This axle carries the drive from a toy's closed gearbox to a gear on each side. A child pushes it in from the front, by hand.

Measured from the gearbox's middle, the same on both sides:
- Gearbox outer faces at 15.9 mm, with 4.9 holes and counterbores 6.2 x 0.8.
- Beams from 24.1 to 31.9, with the same holes and counterbores.
- Gears from 32.1 to 39.9. Their cross holes take ribs of 1.85 in a 4.7 mm cross. Another part fills each hub from outside, inward to 36.05.

Inside the gearbox, four sprung detents reach into the spaces between the ribs, 2.0 from the axis. They slip at 28 mN m, and either gear may take all of it.

The axle must stay centred without help from the gears. It turns at 82 rpm, dry in its holes. Yearly need: 100,000.

The gears and the detents both call for a cross section, so I run the standard cross, 4.7 mm over 1.85 mm ribs, from end to end. It is 71.9 mm long and stops 0.1 mm short of the parts that fill the hubs from outside.

Acetal slides dry in the 4.9 mm holes. Strength is ample: one pair of ribs alone, at 28 N mm, sees about 3.9 x 28 / (4.7 x 1.85²) = 7 MPa in torsion.

Two collars, 5.9 mm across and 1.0 thick, centre it. One lies in the front counterbore of the gearbox and stops the push. The other lies in the front beam's counterbore and stops it coming back. The rear half has no collar, so it passes through the gearbox.

The tips are chamfered to find the holes. The mould parts along one pair of ribs. The gate sits on a rib between the collars, where no hole rubs on its scar.

CAD program (CadQuery, mm):

```python
"""Drive axle. Two collars lie in the counterbores of the box and of the front inner beam, and keep it centred."""

import cadquery as cq

PITCH = 8.0
LEAD_IN = 0.3
CBORE_H = 0.8
AXLE_D, AXLE_W = 4.7, 1.85  # Technic cross axle, 0.2 loose in a pin hole
CROSS_FILLET = 0.4
AXLE_COLLAR_H = 1.0
COLLAR_D = 5.9
STUB_L = PITCH / 2 - 0.05  # crank and axle share the hub of a gear
BOX_STUDS = 7, 4
INNER_LEG_Y, GEAR_Y = ((BOX_STUDS[1] / 2 + k + 0.5) * PITCH for k in (0, 2))
DRIVE_AXLE_L = 2 * (GEAR_Y - PITCH / 2 + STUB_L)
SIDES = -1, 1  # front, rear


def cross_axle(length):
    """Cross axle along x, centred, its tips chamfered."""
    rod = cq.Workplane("YZ").cylinder(length, AXLE_D / 2).edges("<X or >X").chamfer(LEAD_IN)
    return (
        cq.Workplane("XY")
        .box(length, 2 * AXLE_D, AXLE_W)
        .union(cq.Workplane("XY").box(length, AXLE_W, 2 * AXLE_D))
        .edges("|X")
        .edges(cq.selectors.BoxSelector((-length, -AXLE_W, -AXLE_W), (length, AXLE_W, AXLE_W)))
        .fillet(CROSS_FILLET)
        .intersect(rod)
    )


axle = cross_axle(DRIVE_AXLE_L)
for i in SIDES:
    x = i * (PITCH / 2 + CBORE_H - AXLE_COLLAR_H / 2) - INNER_LEG_Y
    axle = axle.union(cq.Workplane("YZ", origin=(x, 0, 0)).cylinder(AXLE_COLLAR_H, COLLAR_D / 2))

result = axle
```
